With an isolator at off, its three incoming terminals stay live. Fitters work beside them with the box open, so they need a cover that comes off only with a tool.

Heights are from the switch's front face; x and y are from its centre, with y towards the supply.

- Terminal screws lie in holes at x = -14, 0 and 14, y = 25 mm.
- The cables, 4.8 mm thick, enter the end face at y = 36 mm, 15.5 to 21.5 mm below the front, each centred 3.75 mm to the left or right of its screw. They are connected before the cover goes on.
- The switch has a ledge 27.5 mm below its front, beyond the end face.
- A post at (-18, 17) mm, 13 mm high, takes a 2.9 mm tapping screw.
- A round drive cover, 42.8 mm across, stands on the centre and rises past the post.
- Neighbouring devices limit the width to 45 mm.
- No finger (12 mm) may reach a live part. The cover must warn by its look. 2,000 a year.

Both the screws in front and the cable mouths at the end need covering, so the shroud is a hood that wraps over that edge.

It is moulded in yellow PA6-GF30 V0, which insulates, resists flame and stands out. Yellow alone gives no sign of voltage, though, and a fitter who has switched off may take the terminals for dead. So the front carries the black and yellow lightning-flash triangle (ISO 7010 W012), 15 mm high, with its point towards the supply. It is pad-printed in black two-component ink, and the plastic gives the yellow. The mould's gate keeps clear of it. The shroud is 44.2 mm wide, with side walls of about 1.8 mm and a 2.5 mm front. Its skirt drops past the end face and stops 0.2 mm above the ledge.

Three slots, 11 mm wide and open at the skirt's edge, let it slide over cables already connected. They are wider than the 4.8 mm cable and too narrow for a 12 mm finger, and 3 mm of skirt stays between them. Each cable lies beside its screw and reaches 3.75 + 2.4 = 6.15 mm from the slot's middle. A 9 mm slot would reach only 4.5 mm, so its edge would land on the cable by 1.65 mm. The 11 mm slot reaches 5.5 mm at the skirt's edge and, narrowed by the mould's draft, 5.35 mm at the cable's height. That leaves the cable 0.8 mm to bend aside.

An ear reaches over the post, so one screw holds the shroud and a tool is needed to remove it. The ear's inner corner is cut to a 43.4 mm circle, which clears the round drive cover by 0.3 mm.

A window below the ear lets the mould's core form its underside, so the tool needs no slide.

The part in CadQuery (millimetres):

```python
"""Supply shroud. It covers the screws and mouths of the terminals that stay live at off."""

import cadquery as cq

DRAFT = 1
CLEAR = 3.2
WIDTH = 45
SHROUD_SCREW = [(-18, 17)]
PITCH = 14
POLES = (-PITCH, 0, PITCH)
DECK = 19.5
HOOD = 72
HOOD_TOP = 49.5
TOP_BOSS = 13
LID = 2.5
COVER = 42.8
SHROUD = 24
SHROUD_Y = 34
RIM = DECK + LID - HOOD_TOP + 0.2


def rounded_pad(w, h, z0, z1, at, r):
    """Extrudes a rounded rectangle from z0 to z1, narrowing by the draft."""
    profile = cq.Sketch().rect(w, h).vertices().fillet(r)
    return (
        cq.Workplane("XY", origin=(*at, z0))
        .placeSketch(profile)
        .extrude(z1 - z0, taper=DRAFT)
    )


def shroud_rooms(body):
    """Its hollow, the room for the switch's body, a window under the ear, and three slots for the supply cables."""
    hollow = rounded_pad(WIDTH - 4.4, SHROUD - 3.6, RIM, TOP_BOSS, (0, SHROUD_Y), 1)
    hood = (
        cq.Workplane("XY", origin=(0, 0, RIM))
        .rect(WIDTH + 2, HOOD + 0.6)
        .extrude(0.2 - RIM, taper=DRAFT)
    )
    window = (
        cq.Workplane("XY")
        .pushPoints([(x, y + 1.5) for x, y in SHROUD_SCREW])
        .rect(12, 14)
        .extrude(TOP_BOSS, taper=DRAFT)
    )
    slots = (
        cq.Workplane("XY", origin=(0, 0, RIM))
        .pushPoints([(x, SHROUD_Y + SHROUD / 2) for x in POLES])
        .rect(11, 6)  # too narrow for a 12 mm finger
        .extrude(14, taper=DRAFT)
    )
    return body.cut(hollow).cut(hood).cut(window).cut(slots)


# The front is printed with the warning sign ISO 7010 W012, 15 mm high
shroud = rounded_pad(WIDTH - 0.8, SHROUD, RIM, TOP_BOSS + LID, (0, SHROUD_Y), 2.5)
shroud = shroud_rooms(shroud)

lid_plane = cq.Workplane("XY", origin=(0, 0, TOP_BOSS))
ear = (
    lid_plane.pushPoints([(x, y + 3) for x, y in SHROUD_SCREW])
    .rect(6.4, 13)
    .extrude(LID)
    .edges("|Z")
    .fillet(3)
)
cover_hole = lid_plane.circle((COVER + 0.6) / 2).extrude(LID)
screw_hole = lid_plane.pushPoints(SHROUD_SCREW).circle(CLEAR / 2).extrude(LID)

result = shroud.union(ear).cut(cover_hole).cut(screw_hole)
```
